Needed: a housing for a 50 W computer on a rover's deck, in rain and dust; ten a year. Origin: its middle on the deck; x across, y rear, z up.

- Deck threads: M5 at (±102, ±20).
- The computer's 196 x 92 plate stands on rubber mounts with M4 studs at (±88, ±36). Its top, with plugs, is 90 up.
- Fan, 60 x 60 x 15, inside the +x end at y 8, z 155; air outlet at y 8, z 55. Both have M4 screws on 50 x 50, which also hold a hood outside, 72 x 72 and open only downward, with a filter mat in it.
- Leads leave by the rear, 90 x 20, at x -17, z 150.
- A gasketed lid, opened often, has screws at (±113, ±50) and (0, ±53).
- A work light in front tilts about y -127, z 162. When it shines upward, its back, flat from x -50 to 0, must rest at z 137, with up to 31 N, out to y -75.
- Another box begins at y 62. The leads pass into it through a foam collar, which seals against the case's rear wall.

Openings in two walls, screw bosses and a rest for the light would take many pieces in sheet metal. Nylon powder printing makes them as one, with no mould, and the open top lets the powder out.

The case is 246 x 120 x 200 mm with 2.5 mm walls. That leaves room round the computer's plate and lifts the fan's inlet well above the spray. The walls thicken at the top to a land 8 mm wide for the gasket. Six bosses, 13 mm across, have 5.6 mm holes for M4 brass inserts, because printed threads would wear with a lid that is opened often.

The vents are 56 mm openings with a cross left in them. Two drains, 10 x 3 mm, lie at floor level in the rear wall.

The light's rest is a ledge 30 mm wide that stands 19 mm out. It is 3 mm thick at its tip and deepens towards the wall, which spreads the load. Shallow upright ribs on front and ends take knocks.

The model, in build123d:

```python
"""Computer case. The fan blows filtered air in above the tyres' tops, which keeps dust out of case and box; it leaves below."""

from build123d import *

PLATE = 3
CLEAR = {3: 3.4, 4: 4.5, 5: 5.5, 6: 6.6, 8: 9}  # ISO 273 medium
INSERT_D, INSERT_L = 5.6, 8  # the hole for an M4 heat-set insert, which is 6.3 over its knurl
TYRE_D = 330
AXLE_Z = TYRE_D / 2
FRAME_H = 140
FRAME_TOP = AXLE_Z + FRAME_H / 2
GASKET_GAP = 2
DECK_UNDER = FRAME_TOP + GASKET_GAP
DECK_Z = DECK_UNDER + PLATE
LAMP_X = 96
LAMP_Y = -175
LAMP_Z = 402
LEDGE_X, LEDGE_W, LEDGE_REACH = -70, 30, 48  # on the case: the head's back rests on it when it shines straight up
LAMP_BACK = 25
CASE = (246, 120, 200)
CASE_X = 57
CASE_Y = -48
CASE_R = 16
CASE_WALL = 2.5
CASE_STUD_AT, CASE_STUD_D = (-28, 415), 9
LID_CORNERS = (226, 100)
LID_MIDDLES = (0, 106)
LID_BOSS = 13
CASE_RIM = (8, 4)
CASE_FEET = (204, 40)
BOBBINS = (176, 72)
DRAIN = (10, 3)
DRAINS = 180
FAN_AT = (8, 155)
OUTLET_AT = (8, 55)
FAN_SCREWS = (50, 50)
VENT_D = 56
PASSAGE, PASSAGE_X, PASSAGE_Z = (90, 20), 40, 390
LOW, HIGH = (Align.CENTER, Align.CENTER, Align.MIN), (Align.CENTER, Align.CENTER, Align.MAX)
SIDES = (-1, 1)


def grid(spacing, at=(0, 0)):
    """The corners of a screw pattern; two spots if one spacing is 0."""
    return sorted({(at[0] + i * spacing[0] / 2, at[1] + j * spacing[1] / 2) for i in SIDES for j in SIDES})


def holes(face, spots, d, depth):
    """Holes that go down from a plane."""
    with Locations(*[face.location * Pos(*spot) for spot in spots]):
        Cylinder(d / 2, depth, align=HIGH, mode=Mode.SUBTRACT)


def rod(d, z0, z1, at=(0, 0), mode=Mode.ADD):
    with Locations((*at, z0)):
        Cylinder(d / 2, z1 - z0, align=LOW, mode=mode)


def outline(corners, plane=Plane.XZ, radius=0):
    with BuildSketch(plane) as sketch:
        with BuildLine():
            Polyline(*corners, close=True)
        make_face()
        if radius:
            fillet(sketch.vertices(), radius)
    return sketch.sketch


def rounded(plane, width, height, radius, at=(0, 0)):
    with BuildSketch(plane) as sketch:
        with Locations(at):
            RectangleRounded(width, height, radius)
    return sketch.sketch


def slot(plane, length, width, at=(0, 0), rotation=0):
    with BuildSketch(plane) as sketch:
        with Locations(at):
            SlotOverall(length, width, rotation=rotation)
    return sketch.sketch


def side_plane(x):
    """Across x, with y and z as its coordinates."""
    return Plane.YZ.offset(x)


def front_plane(y):
    """Across y, with x and z as its coordinates; it looks forward."""
    return Plane.XZ.offset(-y)


LID_SCREWS = grid(LID_CORNERS) + grid(LID_MIDDLES)


def case_rim():
    """The land of the lid's gasket, with the bosses of its screws."""
    length, width, _ = CASE
    with BuildSketch() as sketch:
        RectangleRounded(length, width, CASE_R)
        RectangleRounded(length - 2 * CASE_RIM[0], width - 2 * CASE_RIM[0], CASE_R - CASE_RIM[0], mode=Mode.SUBTRACT)
        with Locations(*LID_SCREWS):
            Circle(LID_BOSS / 2)
    return sketch.sketch


length, width, height = CASE
with BuildPart() as case:
    extrude(rounded(Plane.XY, length, width, CASE_R), height)
    for s in SIDES:
        for x in (-length / 2 + 22, -length / 2 + 34, length / 2 - 34, length / 2 - 22):
            extrude(rounded(Plane.XY, 6, 5, 2, (x, -width / 2 + 0.5)), height - 6)  # bumper ribs
        extrude(rounded(Plane.XY, 5, 8, 2, (s * (length / 2 - 0.5), -width / 2 + 26)), height - 6)
    stud = front_plane(-width / 2).shift_origin((CASE_STUD_AT[0] - CASE_X, -width / 2, CASE_STUD_AT[1] - DECK_Z))
    with Locations(stud):
        Cone(CASE_STUD_D / 2, CASE_STUD_D / 2 - 1, 4, align=LOW)
    holes(stud.offset(4), [(0, 0)], 3, 1.5)
    tip, top = LAMP_Y + LEDGE_REACH - CASE_Y, LAMP_Z - LAMP_BACK - DECK_Z
    extrude(outline([(1 - width / 2, top), (tip, top), (tip, top - 3), (1 - width / 2, top - 28)], side_plane(LAMP_X + LEDGE_X - CASE_X)), LEDGE_W / 2, both=True)
    extrude(rounded(Plane.XY.offset(CASE_WALL), length - 2 * CASE_WALL, width - 2 * CASE_WALL, CASE_R - CASE_WALL), height, mode=Mode.SUBTRACT)
    extrude(Pos(0, 0, height) * case_rim(), -CASE_RIM[1])
    for spot in LID_SCREWS:
        rod(LID_BOSS, height - 16, height, spot)
    holes(Plane.XY.offset(height), LID_SCREWS, INSERT_D, INSERT_L + 3)
    holes(Plane.XY.offset(CASE_WALL), grid(CASE_FEET), CLEAR[5], CASE_WALL)
    holes(Plane.XY.offset(CASE_WALL), grid(BOBBINS), CLEAR[4], CASE_WALL)
    back, end = front_plane(width / 2), side_plane(length / 2)
    extrude(slot(back, *PASSAGE, (PASSAGE_X - CASE_X, PASSAGE_Z - DECK_Z)), CASE_WALL, mode=Mode.SUBTRACT)
    for s in SIDES:
        extrude(rounded(back, *DRAIN, 1, (s * DRAINS / 2, CASE_WALL + DRAIN[1] / 2)), CASE_WALL, mode=Mode.SUBTRACT)  # drains
    for spot in (FAN_AT, OUTLET_AT):
        with BuildSketch(end), Locations(spot):
            Circle(VENT_D / 2)
            for angle in (0, 90):
                Rectangle(VENT_D, CASE_WALL, rotation=angle, mode=Mode.SUBTRACT)
        extrude(amount=-CASE_WALL, mode=Mode.SUBTRACT)
        holes(end, grid(FAN_SCREWS, spot), CLEAR[4], CASE_WALL)

result = case.part
```
